This is the fixed rail of a size 25 linear guide. An 84 mm long block runs along it on balls. Heights are from the bed, widths from the rail's middle.

- Bed: seat 23 mm wide, shoulder with an R1 corner, M6 threads every 60 mm for ISO 4762 screws.
- Room along the bed 200 mm; travel at least 80 mm with the whole block on the rail.
- Balls of 4.763 mm in four rows, centres 11.4 out, at 14.3 and 21.7 high. They bear at 45 degrees, the upper rows from above, the lower from below, with up to 2,150 N each.
- Ball retainers: one passes over the top at 22.3 high; one a side reaches in to 7.8 from the middle, between 10 and 12.5 high.
- Rubber lips overlap the section by 0.3 mm and must slide on from either end.
- Chips and coolant mist. Once the rail is screwed down, the fitter caps its holes flush, so that no dirt passes under the lips.
- 200,000 a year; no form grinder.

One constant section suits cold-drawn bar, sawn to length. C45 can be induction hardened at the head, where the balls press, while the rest stays soft for drilling; grinding follows. The four grooves can only be ground on a form grinder, which we lack, so the hardened rails must go out for that step. Its price and a grinder with room for 200,000 a year are still to be found.

The travel and the block need 164 mm. I take 180, three bolt pitches, so the end holes sit 30 mm in.

The section is 22 high with a 15 mm waist, which gives the lower balls a head to bear under and the side retainers their room. Four grooves of 2.48 mm radius fit closely round the 2.38 mm ball radius to spread the load.

Counterbores 11 x 9 sink the M6 heads and leave 2 mm of wall at the waist. Their rims are chamfered so that no sharp edge meets the lips. The end chamfers are 0.5 mm deep at 30 degrees, more than the lips' 0.3 overlap. The foot has 1 mm chamfers for the bed's corner and a shallow relief in the middle.

The part in CadQuery (millimetres):

```python
"""Rail."""

from math import cos, radians, sin, tan
import cadquery as cq

RAIL_W, RAIL_H, WAIST_W, WAIST_R, FOOT_H, HEAD_LAND = 23, 22, 15, 1.5, 5.5, 2
RAIL_L = 180
FOOT_CHAMFER, FOOT_RELIEF_W, FOOT_RELIEF = 1, 8, 0.4  # the foot clears an R1 corner of the bed
RAIL_LEAD_IN, RAIL_LEAD_ANGLE, RAIL_CSK = 0.5, 30, 11.6
RAIL_PITCH, RAIL_HOLE, RAIL_CBORE, RAIL_CBORE_DEPTH = 60, 7, 11, 9
HEAD_Y, ROW_X, ROW_RISE, CONTACT_ANGLE = 18, 11.4, 3.7, 45
BALL, GROOVE_R = 4.763, 2.48
CORNER_R = 0.5
PLAY = 0.1
SIDES = (1, -1)


def both_halves(half):
    """The corners of a section that is symmetric about x = 0, from those on its right, going up."""
    return half + [(-x, y) for x, y in reversed(half)]


def groove_centres():
    """Each arc touches its balls on the contact line."""
    off = GROOVE_R - BALL / 2
    x, rise = ROW_X + off * cos(radians(CONTACT_ANGLE)), ROW_RISE + off * sin(radians(CONTACT_ANGLE))
    return [(s * x, HEAD_Y + up * rise) for s in SIDES for up in SIDES]


def rail_outline():
    """The corners of the rail without its grooves."""
    side, waist, relief = RAIL_W / 2, WAIST_W / 2, FOOT_RELIEF_W / 2
    low, high = HEAD_Y - HEAD_LAND / 2, HEAD_Y + HEAD_LAND / 2
    return both_halves([(relief, FOOT_RELIEF), (relief, 0), (side - FOOT_CHAMFER, 0), (side, FOOT_CHAMFER),
                        (side, FOOT_H), (waist, FOOT_H + side - waist), (waist, low - side + waist),
                        (side, low), (side, high), (side - RAIL_H + high, RAIL_H)])


def rail_section():
    corners = rail_outline()
    waist = cq.selectors.BoxSelector((-WAIST_W / 2 - PLAY, FOOT_H + PLAY, -1),
                                     (WAIST_W / 2 + PLAY, HEAD_Y - HEAD_LAND / 2 - PLAY, 1))
    return (
        cq.Sketch()
        .polygon(corners + corners[:1])
        .vertices(waist)
        .fillet(WAIST_R)
        .reset()
        .push(groove_centres())
        .circle(GROOVE_R, mode="s")
        .reset()
    )


rail = (
    cq.Workplane("XY", origin=(0, 0, -RAIL_L / 2))
    .placeSketch(rail_section())
    .extrude(RAIL_L, clean=False)
)

# both ends lead the seals and the balls on
rail = rail.faces("|Z").edges().chamfer(RAIL_LEAD_IN / tan(radians(RAIL_LEAD_ANGLE)), RAIL_LEAD_IN)

rail = (
    rail.copyWorkplane(cq.Workplane("ZX", origin=(0, RAIL_H, 0)))
    .rarray(RAIL_PITCH, 1, RAIL_L // RAIL_PITCH, 1)
    .cboreHole(RAIL_HOLE, RAIL_CBORE, RAIL_CBORE_DEPTH)
)
rail = rail.faces(">Y").edges("%CIRCLE").chamfer((RAIL_CSK - RAIL_CBORE) / 2)  # no sharp rim meets the seals
rail = (
    rail.edges("%CIRCLE")
    .filter(lambda e: abs(e.radius() - RAIL_CBORE / 2) < PLAY and e.Center().y < HEAD_Y)
    .fillet(CORNER_R)
)

result = rail
```
